The panel closes a dust-bag chamber in the front of a station, and the bag drawer comes out with it. Datum: middle of the lower edge, on the front face.

It fills a recess 352 mm wide, 179 high and 6 deep, with 33 mm top corners, open below. The face is flat to x ±146, then curves back on a 50 mm radius. The chamber's mouth runs from x −103 to 103 and z 11 to 161; a foam seal 5 thick round it meets a rim 6 behind the face. Four magnets, 8 × 2, wait at x ±134, z 38 and 138, flush with the recess floor.

The ABS drawer's front stands 4.5 behind the face, x ±99.8, z 12.5 to 96, and stays on the panel for life. Suction may reach 8 kPa, an estimate. It opens by hand, without tools. 200,000 a year.

Suction is the load: 0.206 × 0.150 × 8,000 = 250 N inward over the mouth. A plain 2.5 mm sheet would bow by several millimetres, so two ribs 15 mm high cross the back inside the mouth. The lower one also locates the drawer. By the plate formula, with ABS at 2,200 MPa, the plain sheet bows about 9 mm, and ribs 6 mm high alone only bring that to 7. The drawer stiffens the lower half, but not the upper. Ribs 15 mm high leave about 3 mm; the soft bag gives way to them.

I mould it in ABS, which welds to the drawer along four upright ribs 2 mm high. The skin follows the station's curve at an even 2.5 mm and leaves a 0.8 mm gap at the sides and top. The foam is then squeezed from 5 to 3.5 mm.

Four bosses bring magnets level with the recess floor, face to face with those in the station, so nothing has to latch. The owner pulls the panel by its lower edge, where the recess is open. Only 3.5 mm lie between the skin and the recess floor, which is room for a nail but not for a fingertip. So that edge has two tabs of the same skin, 50 mm wide, which hang 12 mm below it at x ±90, and fingers reach behind them. The face also has a shallow groove near the top, with a small notch in the edge above it.

The part in CadQuery (millimetres):

```python
"""Front panel. z counts from the floor, so the middle of the lower edge is at z = 137; y runs back from the face."""

from math import radians, tan
import cadquery as cq

SIDES = (1, -1)  # the two sides of the panel's middle
DRAFT = 0.6
MAGNET = (8, 2)
STATION_X = 196
STATION_TOP = 528
FRONT_R = 50
SIDE_DRAFT = 0.52
DOOR_WALL = 2.5
BAY_TOP = 137
PANEL_X, PANEL_TOP, PANEL_R, PANEL_GAP, PANEL_NOTCH, RECESS = 176, 316, 33, 0.8, 26, 6
CHAMBER_X = 103
CHAMBER_Z = (148, 298)
PANEL_MAGNETS = [(134, 175), (134, 275)]
PANEL_TAB, PANEL_TAB_X = (50, 12), 90  # width, and how far a tab hangs below the edge


def both(*points):
    """Each point and its mirror image across the middle."""
    return [(side * x, *rest) for x, *rest in points for side in SIDES]


def at(y):
    """A workplane at depth y, seen from behind: z is up, and extrusions run back."""
    return cq.Workplane(cq.Plane(origin=(0, y, 0), xDir=(-1, 0, 0), normal=(0, 1, 0)))


def station_side(y):
    return STATION_X + y * tan(radians(SIDE_DRAFT))


def front_body(inset, back):
    """The station's front, inset from its face and sides."""
    front_x, back_x = station_side(inset) - inset, station_side(back) - inset
    return (
        cq.Workplane("XY")
        .polyline([(front_x, inset), (back_x, back), (-back_x, back), (-front_x, inset)])
        .close()
        .extrude(STATION_TOP)
        .edges("|Z and <Y")
        .fillet(FRONT_R - inset)
    )


def front_skin(outer, inner):
    """The layer between two depths under the station's face."""
    return front_body(outer, 120).cut(front_body(inner, 130))


DRAWER_Z = (CHAMBER_Z[0] + 1.5, CHAMBER_Z[0] + 85)

panel = (
    cq.Workplane("XY")
    .box(2 * (PANEL_X - PANEL_GAP), 35, PANEL_TOP - PANEL_GAP - BAY_TOP, centered=(True, False, False))
    .translate((0, -5, BAY_TOP))
    .edges("|Y and >Z")
    .fillet(PANEL_R - PANEL_GAP)
    .intersect(front_skin(0, DOOR_WALL))
)

# tabs to pull; their upper halves lie within the skin
tabs = (
    at(0)
    .pushPoints(both((PANEL_TAB_X, BAY_TOP)))
    .rect(PANEL_TAB[0], 2 * PANEL_TAB[1])
    .extrude(DOOR_WALL)
    .edges("|Y")
    .fillet(3)
)
panel = panel.union(tabs)

mark = at(0).center(0, PANEL_TOP - 10).rect(15, 2.4).extrude(0.5).edges("|Y").fillet(1.1)
notch = at(-1).center(0, PANEL_TOP).rect(PANEL_NOTCH, 3).extrude(RECESS + 1).edges("|Y").fillet(1)
panel = panel.cut(mark).cut(notch)

magnet_pads = (
    at(DOOR_WALL)
    .pushPoints(both(*PANEL_MAGNETS))
    .circle((MAGNET[0] + 3) / 2)
    .extrude(RECESS - DOOR_WALL, taper=1)
)
magnet_holes = (
    at(RECESS - MAGNET[1])
    .pushPoints(both(*PANEL_MAGNETS))
    .circle((MAGNET[0] + 0.05) / 2)
    .extrude(MAGNET[1])
)
panel = panel.union(magnet_pads).cut(magnet_holes)

# ribs to which the drawer is welded
weld_ribs = (
    at(DOOR_WALL)
    .pushPoints(both((40, CHAMBER_Z[0] + 45), (85, CHAMBER_Z[0] + 45)))
    .rect(1.5, 70)
    .extrude(2)
)
# against the suction; the lower one locates the drawer
cross_ribs = (
    at(DOOR_WALL)
    .pushPoints([(0, DRAWER_Z[1] + 0.75), (0, 266)])
    .rect(2 * CHAMBER_X - 10, 1.5)
    .extrude(15, taper=DRAFT)
)
panel = panel.union(weld_ribs).union(cross_ribs)

result = panel
```
